A cast side cover on a robot's elbow must stay tight under a hose. The cover's outline is about 204 mm wide and 320 high; the housing's face reaches past it at the top and on one side. The housing's opening inside this outline leaves a land at least 15 mm wide along most of the edge. Seven M5 screws hold the cover. They go in with threadlocker, as most of their tapped holes run through into the housing. Measured in mm from the elbow's axis, across and up, they stand at (−106, 210), (58, 212), (66, 90), (80, −40), (−10, −90), (−106, 0) and (−107, 125). The faces close to 1.6 mm apart. Between the two top screws, 164 mm apart, the cover bows a little. We need 1,500 seals a year.

With screws up to 164 mm apart, a thin full-face gasket would go slack in mid-span. I use NBR sheet 2 mm thick. Closed to 1.6 mm it is squeezed by 0.4, or 20%, while a 1 mm sheet squeezed by the same share has only 0.2 mm to follow the bowing cover.

A narrow seal also needs less force, so the screws bend the cover less. The gasket is therefore a band 6 mm wide along the outline. Round each screw it grows into an eye with 3.5 mm of rubber about a 5.5 mm hole, which keeps water that creeps in past the screw from spreading between the faces, and holds the band in place during assembly. The eye doesn't touch the screw, so it can't seal the thread; the threadlocker does that. The eyes run into the band with rounded corners, where a sharp one could tear.

It is flat, so a steel-rule die cuts it from sheet in one stroke.

The part in FreeCAD (millimetres):

```python
"""Side gasket."""

import math
import FreeCAD as App
import Part
from FreeCAD import Vector

BAND = 2
BAND_WIDTH = 6
BAND_EYE = 3.5
CLEARANCE = {5: 5.5}


def outline(corners, inset=0):
    """A face through corners (u, v, corner radius), with its edge moved inwards by the inset."""
    arcs = []
    for i, (u, v, radius) in enumerate(corners):
        corner = Vector(u, v, 0)
        before = (Vector(*corners[i - 1][:2], 0) - corner).normalize()
        after = (Vector(*corners[(i + 1) % len(corners)][:2], 0) - corner).normalize()
        half = before.getAngle(after) / 2
        centre = corner + (before + after).normalize() * (radius / math.sin(half))
        tangent = radius / math.tan(half)
        touches = [corner + before * tangent, corner, corner + after * tangent]
        arcs.append([centre + (p - centre).normalize() * (radius - inset) for p in touches])
    edges = []
    for i, arc in enumerate(arcs):
        edges.append(Part.Arc(*arc).toShape())
        edges.append(Part.LineSegment(arc[2], arcs[(i + 1) % len(arcs)][0]).toShape())
    return Part.Face(Part.Wire(edges))


SIDE_SCREWS = [(-106, 210), (58, 212), (66, 90), (80, -40), (-10, -90), (-106, 0), (-107, 125)]
SIDE_OUTLINE = [(-115, 221, 12), (67, 221, 12), (89, -48, 20), (26, -99, 30), (-40, -99, 26), (-94, -64, 20), (-115, 0, 20)]


def flat_piece(corners, spots, d):
    piece = outline(corners).extrude(Vector(0, 0, BAND))
    return piece.cut([Part.makeCylinder(d / 2, BAND, Vector(x, y, 0)) for x, y in spots])


def band_opening(corners, spots, d):
    """It leaves a band along the edge, and an eye round each screw."""
    eye = d / 2 + BAND_EYE
    opening = outline(corners, BAND_WIDTH).extrude(Vector(0, 0, BAND))
    opening = opening.cut([Part.makeCylinder(eye, BAND + 2, Vector(x, y, -1)) for x, y in spots]).removeSplitter()
    if opening.ShapeType != "Solid":
        opening = opening.Solids[0]
    edges = []
    for e in opening.Edges:
        c = e.CenterOfMass
        if abs(c.z - BAND / 2) < 0.01 and any(abs(math.hypot(c.x - x, c.y - y) - eye) < 0.01 for x, y in spots):
            edges.append(e)
    return opening.makeFillet(BAND, edges)  # rounds the eyes into the band


piece = flat_piece(SIDE_OUTLINE, SIDE_SCREWS, CLEARANCE[5])
result = piece.cut(band_opening(SIDE_OUTLINE, SIDE_SCREWS, CLEARANCE[5])).removeSplitter()
Part.show(result)
```
